A collar on a prosthetic knee slides on a dovetail foot, and once set it must be locked without play, sideways or upward, by a loose strip beside the foot. In section, with x to the right from the slide's middle and z from its top, the foot's flank rises inward at 60 degrees from x 10.7, z -5, and the housing's lip falls outward at 45 degrees from x 8.4, z 0 towards x 12.2, z -3.8, above a floor at z -5. There is no upright wall below the lip: a round relief is drilled along that corner, 2.5 mm wide about x 11.4, z -4.65, and over the rear 32.5 mm also 3.3 mm wide about x 11.15, z -4.9. The slide is 42.5 mm long; three M4 screws with 2.5 mm dog points come in from the right at z -3, at 19.5, 28.5 and 37.5 mm from its rear end. Proof loading lifts the foot with about 5 kN, and 600 strips are needed yearly.

The space between foot and lip narrows upward, because the two faces differ by 15 degrees. A strip of that section is a wedge: the screws push it against the foot, which is drawn down, and any lift jams it tighter under the lip. The lip carries the 5 kN, not the screws. This needs friction above tan 7.5° = 0.13, so it is fitted dry.

The strip fills the slide's 42.5 mm. It stands from z -4.6 to -0.6, clear of floor and top, so it has room to settle. Three round pockets, 4 mm wide for the 2.5 mm dogs, let it rise and fall past them and still keep it from sliding out. Under the middle of each dog 1.6 mm of metal is left.

I mill both flanks from above on flat bar, the overhanging one against the foot with a 60 degree dovetail cutter, face the strip off and sink the pockets from the side. Stainless 420, hardened, keeps the dogs from denting it.

The model, in build123d:

```python
"""Gib, the loose strip. x runs from the slide's middle and z from its top; y points to the rear, and y = 0 lies 21.5 mm in front of the slide's rear end. The dogs of the lock screws press on the floors of its pockets, and keep it in the slide."""

import math
from build123d import *

LEAD = 0.4
HEAD_HALF = 19
HEAD_REAR = 21.5
TURRET_FRONT = -21
DOVETAIL_HALF = 10.7
DOVETAIL_H = 5
DOVETAIL_ANGLE = 60
LIP_X, LIP_ANGLE, LIP_FOOT = 8.4, 45, -3.8      # the lip is flatter than the foot's flank: the gib bears on it, and the screws only push
FOOT_PLAY = 0.02
GIB_TOP, GIB_FOOT, GIB_POCKET = -0.6, -4.6, 4      # as tightened; its pockets let it rise and fall past the dogs
LOCK_Z = -3
LOCK_X = 11.1
LOCK_YS = (-16, -7, 2)


def turned(*points):
    """Solid of revolution about z through (diameter, z)."""
    return Solid.revolve(Face(Wire.make_polygon([(d / 2, 0, z) for d, z in points])), 360, Axis.Z)


def hole(at, along, *steps, lead=LEAD, point=0):
    """Room of a stepped hole: (diameter, depth) from the mouth inward, with a lead-in and a drill's point of that angle."""
    points, depth = [(0, 0), (steps[0][0] + 2 * lead, 0)], lead
    for d, to in steps:
        points += [(d, depth), (d, to)]
        depth = to
    points.append((0, depth + (steps[-1][0] / 2 / math.tan(math.radians(point / 2)) if point else 0)))
    return Plane(at, z_dir=along).location * turned(*dict.fromkeys(points))


def flank_x(root, z):
    """Where a flank of the dovetail with that root lies at height z, from the top of the slide."""
    return root - (z + DOVETAIL_H) / math.tan(math.radians(DOVETAIL_ANGLE))


def lip_x(z):
    """Where the face of the right lip lies at height z."""
    return LIP_X - z / math.tan(math.radians(LIP_ANGLE))


FOOT_ROOT = DOVETAIL_HALF - FOOT_PLAY
GIB_BACK = lip_x(LIP_FOOT)
GIB_SECTION = [(flank_x(FOOT_ROOT, GIB_FOOT), GIB_FOOT), (GIB_BACK, GIB_FOOT), (GIB_BACK, LIP_FOOT), (lip_x(GIB_TOP), GIB_TOP), (flank_x(FOOT_ROOT, GIB_TOP), GIB_TOP)]

with BuildPart() as gib:
    with BuildSketch(Plane.XZ.offset(-HEAD_REAR)):
        Polygon(*GIB_SECTION, align=None)
    extrude(amount=HEAD_REAR - TURRET_FRONT)
    add([hole((HEAD_HALF, y, LOCK_Z), (-1, 0, 0), (GIB_POCKET, HEAD_HALF - LOCK_X), lead=0) for y in LOCK_YS], mode=Mode.SUBTRACT)

result = gib.part
```
